Design the insulating cover of a pull-chain switch, 50,000 a year. Zero is its joint with the 36 mm base.

- It hangs in a 39.58 metal bore, on floors at 11.0 in notches 8.2 wide, at 45° and 225°. A card disc lies at 15.0. A card liner, 36.48 inside and 0.5 thick, stands in the bore up to 14.5; for 20° to each side of a notch's middle it ends at 10.75.
- Chain wheel: 20.8 across; its drum reaches up to 1.5, the 3.2 mm bead chain on it to 1.6. Its lug, radius 8 to 10.4, 85° to 115° at rest, tops out at 3.5 and must stop after 125°. Its 5.2 arbor ends at 8.8.
- A 3 mm post ends at 11.5 to 12.5.
- The return spring, 7.1 across, leg 4.2, ends at 7.2.
- Terminals, 7 × 1.52, rise at 90° and 180°, outer faces at radius 13.85; 7 mm screw heads at 8.0 and 9.3.
- A 6 mm chain tube lies at zero, 0°; its flange, 8.6 × 0.76, starts at radius 15.
- 2.2 mm screws: radius 15.2, 135° and 315°.

Chain load 90 N at radius 7; lamp torque 2 N m. Hot; no side slides.

The cover insulates, stays hot and takes steady loads, so it is compression-moulded phenolic. It forms the other half of the chain tube's seat, which keeps the mould straight.

Two ears, 8 wide and 3.6 high, reach 41 mm diameter. Lamp torque puts 50 N on each flank, about 20 MPa. A 39.3 mm rib centres the part, and two 0.55 pips on it press on the card to hold it down.

The lug swings in a slot of 155°; less its own 30°, that leaves 125°. A 90 N pull puts 68 N on the slot's end over 2.4 × 1.5 mm: 19 MPa.

A well holds the spring, with a slot for its leg. The post's hole ends at 12.8, so even a long post cannot hold the joint open.

The terminals pass through slots into pockets whose cheeks fence the wire strands. A wall 1.4 thick reaches 6 mm down between terminals and chain wheel.

The part in FreeCAD (millimetres):

```python
"""Upper body."""

import math

import FreeCAD as App
import Part
from FreeCAD import Vector

RUN = 0.2
DRAFT = 1
SEAT_DRAFT = 0.6
SHELL_D = 42
CHAIN_Z = 45.5
KEY_D, KEY_W = 41, 8  # the ears lie in square notches of the metal bore
GUIDE_D = 6
GUIDE_L = 12.8
GUIDE_T = 0.76
GUIDE_FLANGE, GUIDE_X = 8.6, 15  # trapped between the bodies
BODY_D = 36
BODY_Z = 27.5
COVER_H, TRACK_D, TRACK_H, TOWER_D, TOWER_H, WELL_D, WELL_H = 6, 21.4, 2, 16, 12.5, 8.2, 7.5
SCREEN_R, SCREEN_H, CHEEK_W = 12.1, 6, 11.4  # a wall between terminals and chain, and cheeks beside each terminal screw
EAR_Z, EAR_H, EAR_ROOT, EAR_ANGLE = 56.5, 3.6, 17, 45  # carry the insert, and take the lamp's torque on their flanks
RIB_D, RIB_W, PIP_R, PIP_D, PIP_H = 39.3, 11, 15.5, 3, 0.55  # the rib centres the insert; its pips spring the card, which holds it down
SCREW_R = 15.2
SCREW_ANGLE = 135
SCREW_HOLE = 2.4
POST_D = 3
POST_L = 26
POST_Z = 31.5
POST_ROOM = 0.8  # the bodies close over the longest ISO 2338 pin
E27_T = 0.61
RIVET_GRIP = 4.6
RIVET_Z = 28.5
FOOT_W = 7
STRIP = 0.3
WAVE_T = 0.5  # spring washers keep the joints tight as the bakelite shrinks
TERMINAL_T = 1.52
TERMINAL_SCREW_Z = 24
TERMINAL_SCREW_D = 3.5
TERMINAL_SCREW_L = 5
HEAD_D = 7
LEAF_Z, NEUTRAL_Z = RIVET_Z + RIVET_GRIP - WAVE_T - STRIP, BODY_Z + RIVET_GRIP - WAVE_T - E27_T
LIVE, NEUTRAL = 180, 90  # angles of the terminals
POLES = ((LIVE, LEAF_Z - TERMINAL_T), (NEUTRAL, NEUTRAL_Z - TERMINAL_T))
ROTOR_Z = 36.1
CAM_H = 2.4
DISC_T = 1.5
PAWL_DROP = 2
PAWL_Z = ROTOR_Z + CAM_H + DISC_T + PAWL_DROP
WHEEL_Z = PAWL_Z + STRIP
WHEEL_T = 1.5
ARBOR_D, ARBOR_H = 5.2, 12
CHAIN_R = 7
SWING, STOP_R, STOP_H, STOP_START, STOP_END = 125, 8, 5.2, 85, 115  # the wheel's lug swings in a slot
SPRING_WIRE = 0.7
SPRING_R = 3.2
SPRING_LEG = 4.2

AXIS = Vector(0, 0, 1)


def at(radius, angle, z=0):
    return Vector(radius * math.cos(math.radians(angle)), radius * math.sin(math.radians(angle)), z)


def frustum(radius, height, draft):
    """Round block on the split that narrows upward."""
    return Part.makeCone(radius, radius - height * math.tan(math.radians(draft)), height)


def sector(inner, outer, start, end, height, draft):
    """Part of a ring, of at most half a turn, that narrows upward on all sides."""
    middle = (start + end) / 2

    def wedge(z):
        inset = z * math.tan(math.radians(draft))
        apex = at(inset / math.sin(math.radians((end - start) / 2)), middle, z)
        points = [apex] + [apex + at(3 * outer, angle) for angle in (start, middle, end)]
        return Part.makePolygon(points + [apex])

    ring = frustum(outer, height, draft).cut(frustum(inner, height, -draft))
    return ring.common(Part.makeLoft([wedge(0), wedge(height)], True, True))


def flare(angle, start, floor, length, width, height, draft):
    """Block that reaches outward from start, and widens on all sides away from its floor."""
    growth = abs(height) * math.tan(math.radians(draft))

    def outline(grown, z):
        x1, x2, y = start - grown, start + length + grown, width / 2 + grown
        return Part.makePolygon(
            [Vector(x1, -y, z), Vector(x2, -y, z), Vector(x2, y, z), Vector(x1, y, z), Vector(x1, -y, z)]
        )

    block = Part.makeLoft([outline(0, floor), outline(growth, floor + height)], True, True)
    return block.rotated(Vector(0, 0, 0), AXIS, angle)


def cheeks_outline(z):
    """Section of the cheeks around both terminals; the draft rounds the corner between them."""
    inset = z * math.tan(math.radians(DRAFT))
    corner = CHEEK_W / 2
    side, end = corner - inset, EAR_ROOT - inset
    points = [
        Vector(x, y, z)
        for x, y in (
            (-corner, side),
            (-end, side),
            (-end, -side),
            (0, -side),
            (side, 0),
            (side, end),
            (-side, end),
            (-side, corner),
        )
    ]
    middle = Vector(-corner, corner, z) + at(inset, -45)
    return Part.Wire(Part.makePolygon(points).Edges + [Part.Arc(points[-1], middle, points[0]).toShape()])


def well_outline(z):
    """Section of the spring's well and the slot for its leg; the draft rounds the corners between them."""
    inset = z * math.tan(math.radians(DRAFT))
    radius = WELL_D / 2
    right = SPRING_R + SPRING_WIRE / 2 + 0.12
    left = right - 1.5
    end = inset - (SPRING_LEG + 0.5)
    lift = Vector(0, 0, z)
    a = Vector(right, -math.sqrt(radius**2 - right**2), 0)
    b = Vector(left, -math.sqrt(radius**2 - left**2), 0)

    def around(corner, side):
        inward = corner * (-1 / radius)
        middle = (inward + side).normalize()
        return [corner + lift + direction * inset for direction in (inward, middle, side)]

    a1, a2, a3 = around(a, Vector(-1, 0, 0))
    b1, b2, b3 = around(b, Vector(1, 0, 0))
    far = lift - (a + b).normalize() * (radius - inset)
    slot = Part.makePolygon([a3, Vector(right - inset, end, z), Vector(left + inset, end, z), b3])
    return Part.Wire(
        [Part.Arc(b1, far, a1).toShape(), Part.Arc(a1, a2, a3).toShape()]
        + slot.Edges
        + [Part.Arc(b3, b2, b1).toShape()]
    )


def guide_seat():
    """Room for the guide, its flange and the chain, half in each body."""
    bore = GUIDE_D / 2 - GUIDE_T
    base, outward = Vector(GUIDE_X - 0.1, 0, 0), Vector(1, 0, 0)
    flange = Part.makeCylinder(GUIDE_FLANGE / 2 + RUN, 2 * GUIDE_T, base, outward)
    tube = Part.makeCylinder((GUIDE_D + RUN) / 2, GUIDE_L / 2, base, outward)
    # opens toward the side where the chain leaves the wheel, so that it bears on brass only
    points = [
        Vector(GUIDE_X, -GUIDE_D / 2, -bore),
        Vector(GUIDE_X, bore, -bore),
        Vector(CHAIN_R, bore, -bore),
        Vector(CHAIN_R, -CHAIN_R, -bore),
    ]
    mouth = Part.Face(Part.makePolygon(points + points[:1])).extrude(Vector(0, 0, 2 * bore))
    return flange.fuse(tube).fuse(mouth)


def under_ears():
    """Room under both ears; the body's face leans in toward the split there, so that the mould draws."""
    height = EAR_Z - CHAIN_Z
    room = flare(EAR_ANGLE, EAR_ROOT, height, KEY_W, 2 * KEY_W, -height, DRAFT)
    return room.fuse(room.rotated(Vector(0, 0, 0), AXIS, 180))


ear, back = EAR_Z - CHAIN_Z, SCREEN_R + RUN / 2

body = frustum(BODY_D / 2, COVER_H, DRAFT)

# the cheeks start inside the cover
cheeks = Part.makeLoft([cheeks_outline(COVER_H / 2), cheeks_outline(TOWER_H)], True, True)
body = body.fuse(frustum(TOWER_D / 2, TOWER_H, DRAFT)).fuse(cheeks)

spread = ear * math.tan(math.radians(SEAT_DRAFT))  # the sizes hold at the ears' underside
for d, w in ((RIB_D, RIB_W), (KEY_D, KEY_W)):  # the rib, and the ears that stand out of its ends
    length = SHELL_D + 2 * spread
    bar = flare(EAR_ANGLE, -length / 2, 0, length, w + 2 * spread, ear + EAR_H, -SEAT_DRAFT)
    body = body.fuse(frustum(d / 2 + spread, ear + EAR_H, SEAT_DRAFT).common(bar))
body = body.cut(under_ears())
for angle in (EAR_ANGLE, EAR_ANGLE + 180):
    body = body.fuse(Part.makeCylinder(PIP_D / 2, PIP_H, at(PIP_R, angle, ear + EAR_H)))

for angle, z in POLES:  # a slot for the terminal, a pocket that fences its screw's head, and one for the tip
    screw = z + TERMINAL_SCREW_Z - CHAIN_Z
    for start, floor, length, width in (
        (back, 0, TERMINAL_T + 3 * RUN, FOOT_W),
        (back, screw - HEAD_D / 2 - RUN, HEAD_D, HEAD_D + RUN),
        (TOWER_D / 2, screw - TERMINAL_SCREW_D / 2 - 2 * RUN, TERMINAL_SCREW_L, TERMINAL_SCREW_D + 3 * RUN),
    ):
        body = body.cut(flare(angle, start, floor, length, width + RUN, ear + EAR_H, SEAT_DRAFT))

screen = sector(TRACK_D / 2, SCREEN_R, NEUTRAL - 45, LIVE + 45, SCREEN_H, SEAT_DRAFT)
body = body.fuse(screen.mirror(Vector(0, 0, 0), AXIS))

# the slot's ends stop the wheel, and hold the spring wound while the bodies are closed
body = body.cut(
    sector(
        STOP_R - 2 * RUN,
        TRACK_D / 2,
        STOP_START,
        STOP_END + SWING,
        WHEEL_Z + WHEEL_T + STOP_H + 2 * RUN - CHAIN_Z,
        SEAT_DRAFT,
    )
)

# well for the spring, with a slot for its leg; it starts inside the track
body = body.cut(Part.makeLoft([well_outline(TRACK_H / 2), well_outline(WELL_H)], True, True))

for d, end in (
    (TRACK_D, TRACK_H),
    (ARBOR_D + 2 * RUN, WHEEL_Z + ARBOR_H + RUN - CHAIN_Z),
    (POST_D + 2 * RUN, POST_Z + POST_L + POST_ROOM - CHAIN_Z),
):
    body = body.cut(frustum(d / 2, end, SEAT_DRAFT))
body = body.cut(guide_seat())
for angle in (SCREW_ANGLE, SCREW_ANGLE + 180):
    body = body.cut(frustum(SCREW_HOLE / 2, COVER_H, -SEAT_DRAFT).translated(at(SCREW_R, angle)))

result = body.removeSplitter()
Part.show(result)
```
